- Floor and two ends of a tub at the back of a tissue processor. The tub holds nine reagent bottles and must keep 5 L from any one that leaks.
- Datum: middle of the tub's underside, which stands on the cabinet's base.
- Bottles: 62 mm wide, 176 mm deep, 540 mm high, edges rounded 12 mm, wall 2 mm; side by side at 63 mm pitch. They are lowered in from above.
- Front and rear walls are separate flat sheets, 179 mm apart, cut to this part's outline and joined to it liquid-tight.
- Two wheels stand up through the base, their inner faces 295.5 mm either side of the middle.
- Load: 45 kg of liquid. The tub slides out rearward with its bottles when the back is off.
- Contact with formalin, ethanol and xylene.
- Yearly need: 400.

The bottles nearly fill the tub, so a leak has little room around them; most of it has to stay in the leaking bottle, at the same level as outside. The free gaps measure about 5,300 mm² in plan and the bottle's inside 9,900 mm². At 350 mm height that is 15,200 x 348 = 5.3 L, and the rounded feet of the bottles add 0.1 L. A tub 300 mm high would hold only about 4.6 L.

Nine bottles at 63 mm pitch span 566 mm. The tub is 572 mm wide inside, which leaves 3 mm at each end, and 575 mm outside, 8 mm clear of the wheels.

Floor and ends are one 1.5 mm strip, laser cut and bent twice. The lower corners at the ends are therefore bends, not seams, and only the edges along the front and rear walls need welding. Stainless 304 bears the reagents without a coating that sliding bottles would scratch.

The model, in FreeCAD:

```python
"""Tub. Floor and ends of the tub round the concealed bottles; it holds what one of them loses."""

import FreeCAD as App
import Part
from FreeCAD import Vector

T = 1.5
TUB = (575, 179, 350)


def block(x, y, bottom, top, radius):
    """A block from -x to x and -y to y, with its bottom edges along Y rounded."""
    box = Part.makeBox(2 * x, 2 * y, top - bottom, Vector(-x, -y, bottom))
    edges = [e for e in box.Edges
             if abs(e.CenterOfMass.z - bottom) < 0.001 and abs(e.CenterOfMass.x) > x / 2]
    return box.makeFillet(radius, edges)


x, y, z = TUB[0] / 2, TUB[1] / 2, TUB[2]
outside = block(x, y, 0, z, 2 * T)
inside = block(x - T, y + 1, T, z + 1, T)  # runs out past the open sides and top

result = outside.cut(inside)
Part.show(result)
```
